When a contactor opens, its hinged steel armature falls back against this stop, which sets the open position.

- Distances run from the front face of the steel web that carries everything, and along it from the hinge axis. The axis is 4.8 mm in front of the web.
- The armature's leg is 70 mm wide and 181 mm long. Its back face passes 3.5 mm in front of the axis. At rest it must lean 7° away from the web.
- The stop stands on a 5 mm packing plate on the web. Two M6 threads lie 147.9 mm from the axis, 54 mm either side of the middle.
- The web carries the magnet's flux. None should be led into the leg here, as it would pull against closing.
- Each opening brings about 0.6 J from the springs, plus the energy of the falling armature, up to 200 times an hour.
- The air is dusty. Yearly need: 1,500.

The stop has to take repeated blows from a steel leg and must not conduct flux. Phenolic laminate is tough and non-magnetic, and it comes as bar, so the part is sawn to length and drilled with no tooling.

Height and thickness belong together. The leg leans away from the web, so it meets the edge of the stop nearest the hinge. With a bar 24 mm high, that edge is 147.9 − 12 = 135.9 mm from the axis. There the leg's back face is (3.5 + 135.9 × sin 7°) / cos 7° = 20.2 mm in front of the axis, or 25 mm in front of the web. Less the 5 mm packing, the stop must be 20 mm thick.

It is 130 mm long, so that the two 6.6 mm holes fall outside the 70 mm leg. A 12 mm screw head then clears the leg by 54 − 6 − 35 = 13 mm and can stand on the front face, with no counterbore to weaken the bar.

The part in FreeCAD (millimetres):

```python
"""Back stop. The origin is the middle of its back face, 5 in front of the web and 147.9 from the hinge axis; z points away from the web, y along the hinge."""

import FreeCAD as App
import Part
from FreeCAD import Vector

SIDES = (-1, 1)
YOKE_W = 130
EDGE_Y = 54  # the row of screws along each edge of the web
STOP_T = 20
STOP_H = 24


def holes(d, depth, places):
    """Holes that go in along -z of each place."""
    return [Part.makeCylinder(d / 2, depth, place, Vector(0, 0, -1)) for place in places]


t = STOP_T

stop = Part.makeBox(STOP_H, YOKE_W, t, Vector(-STOP_H / 2, -YOKE_W / 2, 0))
result = stop.cut(holes(6.6, t, [Vector(0, s * EDGE_Y, t) for s in SIDES]))

Part.show(result)
```
